Design the propeller of a caged indoor flying toy that weighs 23 g. It hangs under its motor. Heights are from the motor's front face, up positive.
- It must lift the toy at about 18,000 rpm on 1.5 mN m, with 1.8 mN m at most. It turns clockwise seen from above and blows down.
- Shaft: 1 mm, ending at −5.0 mm. The motor's nose is 3 mm across and ends at −0.5 mm.
- A wall around the nose has its underside at −1.0 mm out to radius 7.5 mm, with a 4 mm hole on the axis. Further out there is room up to 2.5 mm.
- Eight evenly spaced ribs cross the floor below. When the toy is squeezed the floor can rise to −5.7 mm.
- The cage's bosses stand at radius 35.4 mm; leave 3 mm for them to give in a bump.
- Knocks from below must not load the shaft.
- Yearly need: 200,000.

Lift costs least power with the largest disc, so the blades run out to 32 mm radius. There are three: over eight ribs, no two blades then pass a rib at the same moment.

Each blade is pitched at 18° at 15 mm radius and 13° at 27 mm, 0.8 mm thick in the middle and 0.5 mm at its edges, with a rounded tip. I mould it in PP, which is light and bends when something gets in its way. At 18,000 rpm a blade of about 0.14 g pulls with some 9 N, only about 3 MPa at its root.

The hub is hollow, with a central boss and three webs, so no section is thick. The bore is 0.95 ±0.03 mm, which still grips a 1 mm shaft at its largest. It goes right through, so the shaft's end never meets a floor. The boss reaches up to 0.25 mm under the motor's nose; a knock from below closes that gap and goes into the motor's body.

The model, in build123d:

```python
"""Propeller."""

import functools
from build123d import *

WALL = 0.8
WELL_Z = 15.8
WELL_FLOOR = 1
PROP_Z = 11.4
PROP_R = 32
BLADES = 3
BLADE_ROWS = [(3, -1.8, 2.3, 1.8, 1.3), (9, -3.8, 3, 3.4, 1), (15, -5.2, 4, 4, 1), (21, -5.4, 4.7, 3.8, 2), (27, -4.4, 4.9, 2.8, 3.2), (33, -2.8, 4.8, 1.6, 4.2)]
BLADE_T = 0.8
BLADE_EDGE = 0.5
BLADE_CAMBER = 0.04  # of the chord
BLADE_TIP = (8, 6)  # half axes of the tip's rounding
PROP_HUB = (4.3, 3.7)  # radius, height
PROP_BOSS_R = 1.4
PROP_BORE = 0.95  # through, so that a knock from below never meets the shaft's end
PROP_STOP = 0.25  # the boss stands this far under the motor's nose, which stops such a knock
MOTOR_NOSE = (3, 0.5)  # diameter, length
MOTOR_Z = WELL_Z + WELL_FLOOR
UP = (Align.CENTER, Align.CENTER, Align.MIN)


def level(z):
    return Plane.XY.offset(z)


def revolved(points, rounds=None):
    """A profile of (radius, height) turned about z; rounds gives the radius at some of its corners."""
    with BuildPart() as turned:
        with BuildSketch(Plane.XZ) as profile:
            Polygon(*points, align=None)
            for index, radius in (rounds or {}).items():
                fillet(profile.vertices().sort_by_distance(points[index])[0], radius)
        revolve(axis=Axis.Z)
    return turned.part


def blade_line(row, lift=0, crown=0):
    """Three points of a blade's cambered line, from the leading to the trailing edge."""
    _, y0, z0, y1, z1 = row
    return (y0, z0 + lift), ((y0 + y1) / 2, (z0 + z1) / 2 + BLADE_CAMBER * (y1 - y0) + lift + crown), (y1, z1 + lift)


@functools.cache
def make_propeller():
    """Turns clockwise seen from above, and blows down.

    Its z = 0 is the hub's underside, 5.4 mm under the motor's front face; up is positive.
    WELL_Z, PROP_Z and MOTOR_Z are heights above the toy's lowest point.
    """
    radius, height = PROP_HUB
    crown, boss = (BLADE_T - BLADE_EDGE) / 2, MOTOR_Z - MOTOR_NOSE[1] - PROP_STOP - PROP_Z
    with BuildPart() as blade:
        for row in BLADE_ROWS:
            with BuildSketch(Plane.YZ.offset(row[0])):
                with BuildLine():
                    back = ThreePointArc(*blade_line(row, BLADE_EDGE / 2, crown))
                    face = ThreePointArc(*blade_line(row, -BLADE_EDGE / 2, -crown))
                    Line(back @ 0, face @ 0)
                    Line(back @ 1, face @ 1)
                make_face()
        loft()
        with BuildSketch(level(-1)):
            with Locations((PROP_R - BLADE_TIP[0], 0)):
                Ellipse(*BLADE_TIP)
                Rectangle(PROP_R, 3 * BLADE_TIP[1], align=(Align.MAX, Align.CENTER))
        extrude(amount=2 * height + 1, mode=Mode.INTERSECT)
    with BuildPart() as propeller:
        add(revolved([(0, 0), (radius, 0), (radius - 0.06, height), (0, height)], {2: 0.6}))
        with PolarLocations(0, BLADES):
            add(blade.part)
        with BuildSketch():
            Circle(radius - WALL)
            Circle(PROP_BOSS_R, mode=Mode.SUBTRACT)
            with PolarLocations(0, BLADES):
                Rectangle(radius, WALL, align=(Align.MIN, Align.CENTER), mode=Mode.SUBTRACT)
        extrude(amount=height - WALL, mode=Mode.SUBTRACT)
        Cylinder(PROP_BOSS_R, boss, align=UP)
        with Locations((0, 0, boss)):
            CounterSinkHole(PROP_BORE / 2, PROP_BORE / 2 + 0.3)
    return propeller.part


result = make_propeller()
```
